Between a drone's battery and the flat plate under it goes a soft layer that stops the pack from sliding beneath its strap and cushions landings of 10 N. The plate's strap slots leave 25.8 mm between them; lengthwise, from the slots' middle, a plug opening begins 45 mm ahead and screw heads 48 mm behind, and the heads of the plate's screws stand 1.65 mm proud. Six openings pierce the plate, three a side between 3.2 and 8.9 mm from the centreline, with leads running 2.5 mm beneath; 3,000 pads a year, used outdoors in dust.

EPDM grips the pack's wrapping and stands sun and weather. I take sheet 2 mm thick, so that the pack rests on rubber and not on the 1.65 mm screw heads. The back is self-adhesive, which needs no screws under the battery.

The pad is 25 mm wide, to fit between the strap slots, and 67.4 mm long with tapered ends, clear of the plug and the rear screws. Its windows repeat the plate's openings: a closed pad would hang its sticky face over the leads. About 1,100 mm² of rubber remains, so 10 N presses it with only 0.01 MPa.

One steel-rule die cuts outline and windows in a single stroke. Corners are rounded to 1 mm outside and 0.8 mm in the windows, and the narrowest strip is 3.3 mm.

CAD program (CadQuery, mm):

```python
"""Battery pad."""

import cadquery as cq

SIDES = (1, -1)
PAD_T = 2
PAD_EDGE = [(6, 26.2), (12.5, 19.5), (12.5, -34.5), (6, -41.2)]
PAD_EDGE_R = 1
PAD_WINDOWS = [[(3.2, 24), (3.2, 5.7), (8.9, 11.2), (8.9, 18.5)],
               [(3.2, -1.3), (3.2, -8.4), (8.9, -13.9), (8.9, 4.2)],
               [(3.2, -15.4), (3.2, -38.8), (8.9, -33.3), (8.9, -20.9)]]
WINDOW_R = 0.8


def whole(half):
    """A closed outline from its right half."""
    return half + [(-x, y) for x, y in reversed(half) if x]


def plate(points, radius):
    """A plate of the pad's thickness through (x, y), with rounded corners."""
    return cq.Workplane("XY").polyline(points).close().extrude(PAD_T).edges("|Z").fillet(radius)


pad = plate(whole(PAD_EDGE), PAD_EDGE_R)
for window in PAD_WINDOWS:
    for way in SIDES:
        pad = pad.cut(plate([(way * x, y) for x, y in window], WINDOW_R))

result = pad
```
